This is the soft housing into which a massage chair's sitter puts both feet, up to 300 mm long, while air cells squeeze them from the sides and rollers work from below. With x from the toe end and heights from the floor, it sits on a steel deck at x 50 to 342, 418 mm wide, top at 95 mm; steel cheeks behind the cells rise to 190 mm at 47 and 206 mm either side of the middle, and a drive motor needs the middle free from x 125 to 216, 32 mm to each side, up to 195 mm. Side panels stand 265 mm from the middle, calf cushions begin at 272 mm height and a steel tube crosses at x 437. From this tube two steel bearers, 20 mm wide, run forward under the deck, 170 mm either side of the middle and 33 to 63 mm high; they lie on a steel tray, which is 360 mm wide behind the deck. The leg guard's steel sides begin at x 386, 206 mm either side of the middle, from 100 mm height up; 3,000 a year.

Steel behind the cells takes their thrust, so the housing only has to be soft, closed and comfortable. I mould it as one piece of self-skinning foam in a shut mould, with its seams formed in the skin.

It is 494 mm wide and reaches to about 243 mm height, clear of panels and calf cushions.

From below, two rooms open for the feet, x 46 to 346, wide enough to slip over the cheeks. From above, two wells 132 mm wide lead in. They are narrower than the rooms, so a soft lip covers the outer air cells. They also start 50 mm behind the rooms' front, and the toes go under the nose.

The wall between the feet is hollow for the motor, with 11 mm of foam left each side. Slits at the rear let the air hoses in. The mould parts on a slope from nose to heel, and its core forms the rooms.

The part in CadQuery (millimetres):

```python
"""Foot box."""

from math import cos, dist, radians, sin
import cadquery as cq

SIDES = (-1, 1)
SEAM = (3, 2)  # width and depth of the upholstery's seams
ON_BASE = (True, True, False)

ARM_TUBE = (20, 30, 2)
BASE_TUBE = (30, 40, 2.5)
HEEL_TUBE = (BASE_TUBE[1], BASE_TUBE[0], BASE_TUBE[2])  # laid flat
HEEL_Z = 48
HEEL_HALF = 185
FOOT_BOX = [(52, 29), (130, 26), (250, 26), (340, 27), (374, 52), (384, 122), (375, 208), (342, 237), (250, 240), (150, 239), (88, 221), (35, 172), (4, 112), (10, 60)]
FOOT_HALF, FOOT_WELL_Y, FOOT_WELL_X, FOOT_WELL_W, FOOT_RIM, DIVIDER_HALF = 247, 117, (92, 348), 132, (8, 3), 47
SOLE_X = 214
SOLE_Z = 72
SOLE_SPAN = 75
SOLE_TRAY_X = (50, 342)
SOLE_HALF = 196
DECK_Z = 92
DECK_T = 3
SOLE_FLOOR = HEEL_Z - HEEL_TUBE[1] / 2
SOLE_SHAFTS = [(SOLE_X + side * SOLE_SPAN / 2, SOLE_Z) for side in SIDES]
FOOT_BEARER_Y = 170
DECK_TOP = DECK_Z + DECK_T
FOOT_ROOM_X, FOOT_ROOM_Y = (SOLE_TRAY_X[0] - 4, SOLE_TRAY_X[1] + 4), (DIVIDER_HALF, SOLE_HALF + 10)  # takes a foot of 300, whose toes go under the box's nose
FOOT_CHEEK, DECK_HALF = (170, 95, 2.5), FOOT_ROOM_Y[1] + 3  # steel behind the foot's air cells
FOOT_BAG = (205, 150)
BAG_H = 9
FOOT_BAG_Y = (DIVIDER_HALF + BAG_H, FOOT_ROOM_Y[1] - BAG_H)


def inward(points, inset):
    """Points moved to their left, which is the inside of a counter-clockwise outline."""
    moved = []
    for i, p in enumerate(points):
        a = cq.Vector(*p) - cq.Vector(*points[i - 1])
        b = cq.Vector(*points[(i + 1) % len(points)]) - cq.Vector(*p)
        way = (a * (1 / a.Length ** 2) + b * (1 / b.Length ** 2)).normalized()
        moved.append((p[0] - way.y * inset, p[1] + way.x * inset))
    return moved


def spline(points, like, y):
    """A closed curve in the side view at y, with the spacing of the points in like, so that lofts run straight."""
    marks = [0]
    for a, b in zip(like, like[1:] + like[:1]):
        marks.append(marks[-1] + dist(a, b))
    return cq.Edge.makeSpline([cq.Vector(x, y, z) for x, z in points], periodic=True, parameters=marks)


def loop(points, inset, y):
    return cq.Wire.assembleEdges([spline(inward(points, inset), points, y)])


def prism(wire, length):
    return cq.Solid.extrudeLinear(cq.Face.makeFromWires(wire), cq.Vector(0, length, 0))


def plump(points, half, roll, depth):
    """A cushion of this side outline, with edges that roll in by roll over the last depth of its half width."""
    rings = [(roll * (1 - cos(t)), half - depth + depth * sin(t)) for t in (radians(a) for a in (0, 20, 38, 54, 68, 80))]
    rings[-1] = (rings[-1][0], half)
    cushion = cq.Workplane(obj=prism(loop(points, 0, depth - half), 2 * (half - depth)))
    for side in SIDES:
        cushion = cushion.union(cq.Workplane(obj=cq.Solid.makeLoft([loop(points, d, side * y) for d, y in rings])))
    return cushion


def seam_ring(points, inset, y, length):
    """A band of a seam's width that follows a side outline."""
    outer = cq.Workplane(obj=prism(loop(points, inset - SEAM[0], y), length))
    return outer.cut(cq.Workplane(obj=prism(loop(points, inset, y), length)))


def side_seams(points, inset, half):
    """Round the edges of a cushion's two flat sides."""
    return [seam_ring(points, inset, side * (half - SEAM[1]), side * 2 * SEAM[1]) for side in SIDES]


def foot_rooms():
    """Open below: the rooms for the feet, the room for the sole unit and its motor, and the step that sits on the deck."""
    (front, rear), inner = FOOT_ROOM_X, DIVIDER_HALF - FOOT_CHEEK[2] - 0.5
    rooms = cq.Workplane(origin=((front + rear) / 2, 0, 0)).box(rear - front, 2 * DIVIDER_HALF, DECK_TOP, centered=ON_BASE)
    for side in SIDES:
        rooms = rooms.union(
            cq.Workplane("XZ", origin=(0, side * inner, 0))
            .polyline([(front, 0), (rear, 0), (rear, 215), (150, 213), (108, 196), (60, 160), (front, 140)])
            .close()
            .extrude(-side * (DECK_HALF + 0.5 - inner))
        )
    bearers = (
        cq.Workplane()
        .pushPoints([(rear, side * FOOT_BEARER_Y) for side in SIDES])
        .box(140, ARM_TUBE[0] + 4, SOLE_FLOOR + ARM_TUBE[1] + 1, centered=ON_BASE)
    )
    motor = cq.Workplane(origin=(SOLE_SHAFTS[0][0] - 6, 0, 0)).box(94, 66, 196, centered=ON_BASE)
    heel = cq.Workplane(origin=(rear, 0, 0)).box(140, 2 * HEEL_HALF + 4, SOLE_FLOOR, centered=ON_BASE)
    slits = (
        cq.Workplane()
        .pushPoints([(rear + 25, side * y) for y in FOOT_BAG_Y for side in SIDES])
        .box(60, 10, FOOT_BAG[1] + 6, centered=ON_BASE)  # slits for the hoses
    )
    return rooms.union(bearers).union(motor).union(heel).union(slits)


def foot_wells(grow=0):
    return (
        cq.Workplane(origin=(sum(FOOT_WELL_X) / 2, 0, 170))
        .pushPoints([(0, side * FOOT_WELL_Y) for side in SIDES])
        .rect(FOOT_WELL_X[1] - FOOT_WELL_X[0] - 8 + 2 * grow, FOOT_WELL_W + 2 * grow)
        .extrude(120)
        .edges("|Z")
        .fillet(56 + grow)
    )


def make_foot_box():
    box = plump(FOOT_BOX, FOOT_HALF, 24, 42)
    outline = cq.Workplane(obj=prism(loop(FOOT_BOX, -FOOT_RIM[1], -FOOT_HALF), 2 * FOOT_HALF))
    box = box.union(foot_wells(FOOT_RIM[0]).intersect(outline))  # piping round the wells
    for tool in [foot_rooms(), *side_seams(FOOT_BOX, 25, FOOT_HALF)]:
        box = box.cut(tool)
    return box.cut(foot_wells())


result = make_foot_box()
```
